Electronics stand in the space between a field vehicle's chassis rails and its deck. The front of that space has to be closed against splashes, yet open up for service.

- Datum: the centreline, and the top of the rails.
- The deck's top is at 195 mm. Its front edge is folded down to 163 mm, and that flange is 848 mm wide and flat.
- M5 threads in the flange at x −380, 0 and 380, 172 mm up.
- Side walls, 2 mm thick, lie against the deck's sides, 430 mm from the centreline, and end level with the flange's face.
- The rails' outer faces are 245 mm from the centreline.
- Steered, rocking tyres need the space more than 260 mm out and less than 80 mm up.
- The front cowl's upper edge runs across 3.8 mm ahead of the flange's face, 39 mm up.
- It carries nothing but its own weight.
- Five a year.

With nothing to carry, 2 mm aluminium sheet is enough, laser-cut flat and painted. The deck's flange backs its upper edge, so no folds are needed.

The wall is 864 mm wide and so covers the ends of both side walls. Between the rails' outer faces it reaches down to 9 mm above them, behind the cowl, which screens that gap from ahead. Further out it stops at 84 mm, clear of the tyres. A 20 mm radius in each inner corner keeps the step from starting a crack, and still leaves the tyres' space free.

Three 6.5 mm holes meet the M5 threads with enough play for a folded deck. The top edge ends 3 mm below the deck's surface, so nothing sticks up. Three screws free the whole panel, which is then lifted 30 mm to pass the cowl's edge.

The part in CadQuery (millimetres):

```python
"""Front wall. Outside the rails it is cut as high as the side walls, clear of the tyres.

It is drawn flat: x runs across from the centreline, and y up from the ground, with the rails' top at y = 580.
"""

import cadquery as cq

LOOSE = {5: 6.5, 6: 7.5, 8: 10}  # holes that meet those of a folded or welded piece
RAIL_X = 225
RAIL_Z = 550
RAIL_W = 40
RAIL_H = 60
RAIL_TOP = RAIL_Z + RAIL_H / 2
DECK_Z = 775
DECK_T = 3
DECK_HALF = 430
WALL_T, WALL_FOOT = 2, RAIL_TOP + 9
WALL_SCREW_Z = 752
END_SCREW_X = (-380, 0, 380)
TRAY_TOP = 660

out, rail, sill = DECK_HALF + WALL_T, RAIL_X + RAIL_W / 2, TRAY_TOP + WALL_T + 2
half = [(rail, WALL_FOOT), (rail, sill), (out, sill), (out, DECK_Z - DECK_T)]

wall = (
    cq.Workplane("XY")
    .polyline([*half, *[(-x, y) for x, y in half[::-1]]])
    .close()
    .extrude(WALL_T)
)
wall = (
    wall.edges("|Z")
    .filter(lambda e: abs(e.Center().y - sill) < 0.1 and abs(e.Center().x) < rail + 0.1)
    .fillet(20)
)
wall = wall.edges("|Z and (<X or >X)").fillet(2)
wall = wall.edges("|Z and <Y").fillet(5)
wall = (
    wall.faces(">Z")
    .workplane(origin=(0, 0, 0))
    .pushPoints([(x, WALL_SCREW_Z) for x in END_SCREW_X])
    .hole(LOOSE[5])
)

result = wall
```
